An optical encoder sits on the back of a motor's brake housing, and this part locates it. Datum: the housing's rear face, z = 0, z rearward, y up from the shaft's axis.

The housing has a 16 hole on the axis and M2 threads at (±14, 0) and (±8.7, −13.6); a ring of 45.2 inside diameter surrounds the space. The shaft is 6; on it a brake hub, 15 across, spins inside the 16 hole and ends at z = −1.7. A code disc, 25.4 across, spins at z = 5.7. The optical module, 13 wide, its foot at z = 1.8, slides over the disc's rim from −y until its inner end is at y = −8.5. Its screws, at the lower pair of threads, have play, so your part must place it. A circuit board lies at z = 11, held at (±14.2, 6.6) by 2.2 tapping screws that reach down to z = 3.1. A cap, 1.3 thick, follows a circle of radius 21 cut flat at y = 15 and needs locating. Up to 100 °C, 5,000 a year.

Many small locating features on one plate suit a moulding. Polycarbonate shrinks little and evenly, which the module's position needs.

A pilot of 15.94, 1.2 deep, centres the part in the 16 hole, with a 13 hole through it for the shaft. It ends 0.5 short of the brake hub. The plate is 1.8 thick, which sets the module's height, and follows the cap's outline. On it a nest stands 1.5 high: a stop at y = −8.5 and two guides 13.06 apart, so the module can shift only 0.06 sideways. The nest is open towards −y, where the module enters.

Two posts carry the board at z = 11. They are 4.6 across at the top and a little thicker at the root, and pass the disc's rim by nearly 0.6. Their 1.8 holes are 8.5 deep for the tapping screws, and a short core from below keeps the roots from sinking. A lip 1.5 high, set in by the cap's wall and 0.2 of play, locates the cap.

The model, in CadQuery:

```python
"""Encoder base."""

from math import radians, sqrt, tan
import cadquery as cq

FRAME = 56.4
WALL = 3
LEAD_IN = 0.3
MOULD_DRAFT, MOULD_R, MOULD_PLAY = 1, 0.4, 0.2
CLEARANCE = {2: 2.4, 2.5: 2.9, 3: 3.4}
HOUSING_HOLE_D = 16
ENCODER_R, ENCODER_TOP, BASE_T, BASE_PILOT_L, BASE_HOLE_D = 21, 15, 1.8, 1.2, 13
BASE_SCREW_X, MODULE_SCREW_X, MODULE_SCREW_Y = 14, 8.7, -13.6
POST_X, POST_Y, POST_D, POST_HOLE_D, POST_HOLE_L = 14.2, 6.6, 4.6, 1.8, 8.5
LIP_H, LIP_T, LIP_END_Y = 1.5, 1.2, -9
MODULE_W = 13
MODULE_IN = 8.5
NEST_PLAY, NEST_END_Y = 0.06, -11  # the module slides in over the disc's rim, between two guides and against a stop
BOARD_Z = 11
CAP_WALL = 1.3


def lean(height, angle):
    return height * tan(radians(angle))


BASE_HOLES = [(i * BASE_SCREW_X, 0) for i in (1, -1)]
MODULE_HOLES = [(i * MODULE_SCREW_X, MODULE_SCREW_Y) for i in (1, -1)]
POSTS = [(i * POST_X, POST_Y) for i in (1, -1)]


def encoder_outline(z, inset=0.0):
    """Round, and flat on top, as the cap is."""
    r, top = ENCODER_R - inset, ENCODER_TOP - inset
    # Centre of the corner arc, and the point where it meets the round
    reach = ENCODER_R - 2 * WALL
    cy = ENCODER_TOP - 2 * WALL
    cx = sqrt(reach**2 - cy**2)
    x, y = cx * r / reach, cy * r / reach
    return (
        cq.Workplane("XY", origin=(0, 0, z))
        .moveTo(cx, top)
        .lineTo(-cx, top)
        .tangentArcPoint((-x, y), relative=False)
        .threePointArc((0, -r), (x, y))
        .tangentArcPoint((cx, top), relative=False)
        .close()
    )


base = encoder_outline(0).extrude(BASE_T, taper=MOULD_DRAFT)

# Pilot in the brake housing
pilot = (HOUSING_HOLE_D - NEST_PLAY) / 2
base = base.union(
    cq.Workplane("XY").circle(pilot).extrude(-BASE_PILOT_L).edges("<Z").chamfer(LEAD_IN)
)

# Lip that locates the cap
lip_plane = cq.Workplane("XY", origin=(0, 0, BASE_T))
lip = (
    encoder_outline(BASE_T, CAP_WALL + MOULD_PLAY)
    .extrude(LIP_H, taper=MOULD_DRAFT)
    .cut(encoder_outline(BASE_T, CAP_WALL + MOULD_PLAY + LIP_T).extrude(LIP_H, taper=-MOULD_DRAFT))
    .cut(lip_plane.center(0, LIP_END_Y - FRAME / 2).rect(FRAME, FRAME).extrude(LIP_H, taper=-MOULD_DRAFT))
    .cut(lip_plane.pushPoints(POSTS).circle(POST_D).extrude(LIP_H, taper=-MOULD_DRAFT))
)
base = base.union(lip)

# Nest that locates the optical module: a stop toward the axis and a guide on each side
nest = (
    cq.Workplane("XY")
    .box(MODULE_W + 2 * LIP_T, LIP_T - MODULE_IN - NEST_END_Y, LIP_H, centered=(True, False, False))
    .edges("|Z")
    .fillet(MOULD_R)
    .translate((0, NEST_END_Y, BASE_T))
)
module = (
    cq.Workplane("XY")
    .box(MODULE_W + NEST_PLAY, MODULE_W, LIP_H, centered=(True, False, False))
    .edges("|Z")
    .fillet(MOULD_R)
    .translate((0, -MODULE_IN - MODULE_W, BASE_T))
)
base = base.union(nest.cut(module))

# Posts for the board, cored from both ends
root = POST_D / 2 + lean(BOARD_Z - BASE_T, MOULD_DRAFT)
post = cq.Solid.makeCone(root, POST_D / 2, BOARD_Z - BASE_T)
core = cq.Solid.makeCone(POST_D / 3, POST_D / 4, BOARD_Z - POST_HOLE_L - CAP_WALL)
for x, y in POSTS:
    base = base.union(cq.Workplane(obj=post.translate(cq.Vector(x, y, BASE_T))))
base = (
    base.edges("%CIRCLE")
    .filter(lambda e: e.IsClosed() and abs(e.Center().z - BASE_T) < 1e-4)
    .fillet(MOULD_R)
)
base = (
    base.faces(">Z")
    .workplane(origin=(0, 0, BOARD_Z))
    .pushPoints(POSTS)
    .cskHole(POST_HOLE_D, POST_HOLE_D + 2 * LEAD_IN, 90, depth=POST_HOLE_L)
)
for x, y in POSTS:
    base = base.cut(cq.Workplane(obj=core.translate(cq.Vector(x, y, 0))))

hole = BASE_HOLE_D / 2
base = base.cut(
    cq.Workplane("XZ")
    .polyline([
        (0, -BASE_PILOT_L),
        (hole + lean(BASE_PILOT_L, MOULD_DRAFT), -BASE_PILOT_L),
        (hole, 0),
        (hole + lean(BASE_T, MOULD_DRAFT), BASE_T),
        (0, BASE_T),
    ])
    .close()
    .revolve(360, (0, 0, 0), (0, 1, 0))
)
base = base.cut(
    cq.Workplane("XY").pushPoints(BASE_HOLES + MODULE_HOLES).circle(CLEARANCE[2] / 2).extrude(BASE_T)
)

result = base
```
